Each foot of a 0.6 kg walking toy needs a lower part that closes round its wheels; with two feet that is 200,000 a year. Take the ankle as zero fore and aft, and heights from the floor. Two 2 mm axles lie at height 8, 46 mm forward and 31.5 mm back, with wheels 17.6 mm wide and 16 mm across. Above and ahead of each axle, at height 17.2 and 8 mm forward of it, a pawl turns on 2.6 mm journals.

The foot's cover is a 1.8 mm top plate, 26.2 mm high at the ankle. Its two long ribs, 9.2 to 10.6 mm from the middle, form the upper half of all these bearings. Its three screw posts, 5.2 mm across, end at height 9: one in the middle 33 mm forward, two at 16.3 mm each side, 25 mm back. The foot may be 130 mm long and 52 wide. It must take the toy's weight on one foot, and drops.

The cover holds the upper half of every bearing, so this part becomes a tub that closes them from below. Short ribs in line with the cover's step up from each axle to its pawl. Wheels and pawls can then be laid in loose and trapped by three screws.

A further pair of ribs rises to height 17.2 under the ankle and props the cover where the leg's load comes down. The tub is moulded in ABS with 1.5 mm walls. Its underside is 1.5 mm above the floor, so only the tyres touch. Each wheel opening is 17.9 mm wide, which leaves 0.15 mm a side to guide the wheel.

The side walls end under the cover's plate, but the toe is closed to its full height, so no seam crosses the front. The raised triangle on the toe needs a slide in the mould. Screw heads are sunk in wells from below.

The part in CadQuery (millimetres):

```python
"""Sole. A tub; its short ribs close the cover's bearings from below, and prop it under the ankle."""

import math
import cadquery as cq

WALL = 1.5
DRAFT = math.tan(math.radians(0.7))  # ribs, bosses and bores
LEAN = 1.5  # shell walls at the parting, in degrees
PLAY = 0.15
CLEAR = 2.9
WELL = 5.4
TUBE = 7.8
TUBE_FLOOR, SOCKET = 1.5, 1.0  # the post enters the tube's end by SOCKET
AXLE_Z = 8
ANKLE_Z = 22
TOE_MARK = [(0, 16.4), (12, 6.8), (0, 6.8)]
SPINDLE_D = 2
FOOT_W, TOE_Y, HEEL_Y, FOOT_R, SOLE_Z, FOOT_TOP, TOE_TOP, INSTEP_Y, COVER_T, TOE_CAP_Y = 48, -75.5, 42, 11, 1.5, 26.2, 20.5, -30, 1.8, -63
AXLE_YS = (-46, 31.5)
WHEEL_L = 17.6
RATCHET_TEETH = 12
PAWL_AT = (-11.5, 4)
PAWL_PIN = 2.6
PAWL_TURN = -360 / RATCHET_TEETH  # the pawl sits one tooth further round the wheel, clear of the ankle
FRAME_X = 9.2  # inner face of the ribs that carry axles and pins
FOOT_SCREWS = [(0, -33), (16.3, 25), (-16.3, 25)]
FRAME_T = 1.4
FOOT_JOINT = 9  # height at which the cover's posts meet the sole


def toe_mark(grow):
    """The corners of the toe's triangle, larger all round by grow."""
    (_, top), (half, bottom), _ = TOE_MARK
    slope = math.atan2(top - bottom, half)
    half += grow / math.tan(slope / 2)
    return [(-half, bottom - grow), (half, bottom - grow), (0, top + grow / math.cos(slope))]


def block(x0, x1, y0, y1, z0, z1, draft=-DRAFT):
    """A rib or pocket with these sizes at z0; it thickens toward z1."""
    grow = -draft * abs(z1 - z0)
    return (
        cq.Workplane("XY", origin=((x0 + x1) / 2, (y0 + y1) / 2, z0))
        .rect(x1 - x0, y1 - y0)
        .workplane(offset=z1 - z0)
        .rect(x1 - x0 + 2 * grow, y1 - y0 + 2 * grow)
        .loft(ruled=True)
    )


def turned(profile):
    """A profile of (radius, depth below the joint) points, revolved about Z."""
    points = [(r, FOOT_JOINT - h) for r, h in profile]
    return cq.Workplane("XZ").polyline(points).close().revolve(360, (0, 0, 0), (0, 1, 0))


def tube(length):
    """The tube round a sunk screw, with a socket for the post of the other half."""
    return turned([(0, 0), (WELL / 2, 0), (WELL / 2, -SOCKET), (TUBE / 2, -SOCKET), (TUBE / 2 + DRAFT * length, length), (0, length)])


def well(length):
    """The hole for that screw and its head."""
    return turned([(0, -0.5), (CLEAR / 2, -0.5), (CLEAR / 2, TUBE_FLOOR), (WELL / 2, TUBE_FLOOR), (WELL / 2 + DRAFT * length, length), (0, length)])


turn = math.radians(PAWL_TURN)
PAWL_PIVOT = (
    PAWL_AT[0] * math.cos(turn) - PAWL_AT[1] * math.sin(turn),
    PAWL_AT[0] * math.sin(turn) + PAWL_AT[1] * math.cos(turn),
)
PAWL_SPOTS = [(y + PAWL_PIVOT[0], AXLE_Z + PAWL_PIVOT[1]) for y in AXLE_YS]
JOURNALS = [*((y, AXLE_Z, SPINDLE_D) for y in AXLE_YS), *((y, z, PAWL_PIN) for y, z in PAWL_SPOTS)]


def instep(drop=0.0):
    """All below the foot's top, lowered by drop."""
    slope = (FOOT_TOP - TOE_TOP) / (INSTEP_Y - TOE_Y)
    return (
        cq.Workplane("YZ")
        .polyline([(-120, -40), (80, -40), (80, FOOT_TOP - drop), (INSTEP_Y, FOOT_TOP - drop), (-120, TOE_TOP + (-120 - TOE_Y) * slope - drop)])
        .close()
        .extrude(70, both=True)
        .edges(cq.selectors.NearestToPointSelector((0, INSTEP_Y, FOOT_TOP - drop)))
        .fillet(60 - drop)
    )


def foot_block(inset=0.0):
    """The foot's plan, drawn down to the sole with draft and rounded there."""
    plan = (
        cq.Sketch()
        .rect(FOOT_W + 0.4 - 2 * inset, HEEL_Y - TOE_Y + 0.4 - 2 * inset)
        .vertices()
        .fillet(FOOT_R - inset)
    )
    top = cq.Plane(origin=(0, (TOE_Y + HEEL_Y) / 2, 30), xDir=(1, 0, 0), normal=(0, 0, -1))
    return (
        cq.Workplane(top)
        .placeSketch(plan)
        .extrude(30 - SOLE_Z - inset, taper=LEAN)
        .faces("<Z")
        .edges()
        .fillet(4.5 - inset)
    )


def on_rim(edge):
    """Whether an edge runs round the foot's top, not across it at the instep."""
    center = edge.Center()
    crosses = abs(center.x) < 1 and abs(center.y - INSTEP_Y) < 5
    return edge.BoundingBox().zmin > TOE_TOP - 1 and not crosses


def foot():
    """The whole foot as one solid, from which sole and cover are cut."""
    return foot_block().intersect(instep()).edges().filter(on_rim).fillet(1.2)


def frame(profile, tip, root):
    """A pair of ribs along the foot with this side profile."""
    side = cq.Workplane("YZ").polyline(profile).close().extrude(20, both=True)
    rib = block(FRAME_X, FRAME_X + FRAME_T, -70, HEEL_Y - 3, tip, root).intersect(side)
    return rib.mirror("YZ", union=True)


def stairs(k):
    """The edge of a rib from a pawl's bearing down to its axle's."""
    (y, z), axle = PAWL_SPOTS[k], AXLE_YS[k]
    return [(y + 3.4, z), (y + 3.7, AXLE_Z), (axle + 4, AXLE_Z)]


ribs = [[(y - 3.9, 2), (y - 3.6, z), *stairs(k), (AXLE_YS[k] + 4.2, 2)] for k, (y, z) in enumerate(PAWL_SPOTS)]
prop = [(-2.7, 2), (-2.4, PAWL_SPOTS[0][1]), (2.4, PAWL_SPOTS[0][1]), (2.7, 2)]

# room for the cover, behind the toe cap
sole = foot().cut(block(-30, 30, TOE_CAP_Y, HEEL_Y + 5, 30, 10, DRAFT).cut(instep(COVER_T)))

# raised mark on the toe
sole = sole.union(
    cq.Workplane("XZ", origin=(0, TOE_Y + 0.7, 0))
    .polyline(toe_mark(0.5))
    .close()
    .workplane(offset=1.4)
    .polyline(toe_mark(-0.9))
    .close()
    .loft(ruled=True)
)

# the tub's inside, with the screw tubes left standing
cavity = foot_block(WALL)
for x, y in FOOT_SCREWS:
    cavity = cavity.cut(tube(12).translate((x, y, 0)))
sole = sole.cut(cavity)

for profile in (*ribs, prop):
    sole = sole.union(frame(profile, ANKLE_Z, 2))

# journals for axles and pawl pins
for y, z, d in JOURNALS:
    sole = sole.cut(cq.Workplane("YZ").center(y, z).circle((d + 0.2) / 2).extrude(12.5, both=True))

# openings for the wheels
for y in AXLE_YS:
    sole = sole.cut(cq.Workplane("XY").center(0, y).rect(WHEEL_L + 2 * PLAY, 14.4).extrude(6))

for x, y in FOOT_SCREWS:
    sole = sole.cut(well(12).translate((x, y, 0)))

result = sole
```
